- Two of these carry a 400 kg blower on a steel skid, one along each side.
- Datum: skid surface z = 0, the blower's side face x = 0, y = 0 at mid-length.
- The side face touches only on pads near its ends, between z = 61 and 108. Each has a 5/8-11 UNC hole, 31 mm deep, at z = 80, y = ±182.
- The skid has M16 holes 51 mm out from the side face, at y = ±165.
- Worst load at each skid bolt, from weight and a level belt pull: 2 kN vertical with 2.3 kN sideways.
- The blower's underside must stay free for a pipe, so nothing may reach under it.
- Painted plant, indoors or under a roof.
- 600 a year.

An angle that points outward joins a side face to a floor and leaves the underside free. I laser cut it from S235 plate and bend it once, which needs no welding.

The thickness follows from bending where the upright leaves the pad. At each end the vertical load acts 46 mm out and the sideways load 56 mm down: 2 × 46 + 2.3 × 56 = 221 N m. Counting only 100 mm of the 416 mm length, 10 mm plate sees 132 MPa, against a yield of 235.

The upright is 100 mm high and the floor leg 74 mm wide, which leaves over 11 mm of steel outside every hole. The inner radius is 13 mm, more than the thickness, so the plate bends without cracking.

Holes are 19 mm for the skid bolts, with some play for the skid's tolerance, and 17.5 mm for the case bolts. They are drilled after bending, so the bend can't shift or stretch them.

The model, in CadQuery:

```python
"""Foot. z = 0 on the floor, x = 0 against the case."""

import cadquery as cq

AXIS_H = 200  # shafts above the floor
MOUNT_Y = 182
MOUNT_Z = 120
FOOT_L, FOOT_T, FOOT_H, FOOT_W, FOOT_BEND = 416, 10, 100, 74, 13
FLOOR_HOLE, FLOOR_Y, FLOOR_X, FOOT_HOLE = 19, 165, 51, 17.5

foot = (
    cq.Workplane("XZ")
    .polyline([(0, 0), (0, FOOT_H), (-FOOT_T, FOOT_H), (-FOOT_T, FOOT_T), (-FOOT_W, FOOT_T), (-FOOT_W, 0)])
    .close()
    .extrude(FOOT_L / 2, both=True)
)
foot = foot.edges("|Y").edges(cq.selectors.NearestToPointSelector((-FOOT_T, 0, FOOT_T))).fillet(FOOT_BEND)
foot = foot.edges("|Y").edges(cq.selectors.NearestToPointSelector((0, 0, 0))).fillet(FOOT_BEND + FOOT_T)

floor_holes = (
    cq.Workplane("XY")
    .pushPoints([(-FLOOR_X, FLOOR_Y), (-FLOOR_X, -FLOOR_Y)])
    .circle(FLOOR_HOLE / 2)
    .extrude(FOOT_T)
)
case_holes = (
    cq.Workplane("YZ")
    .pushPoints([(y, AXIS_H - MOUNT_Z) for y in (MOUNT_Y, -MOUNT_Y)])
    .circle(FOOT_HOLE / 2)
    .extrude(-FOOT_T)
)

result = foot.cut(floor_holes).cut(case_holes)
```
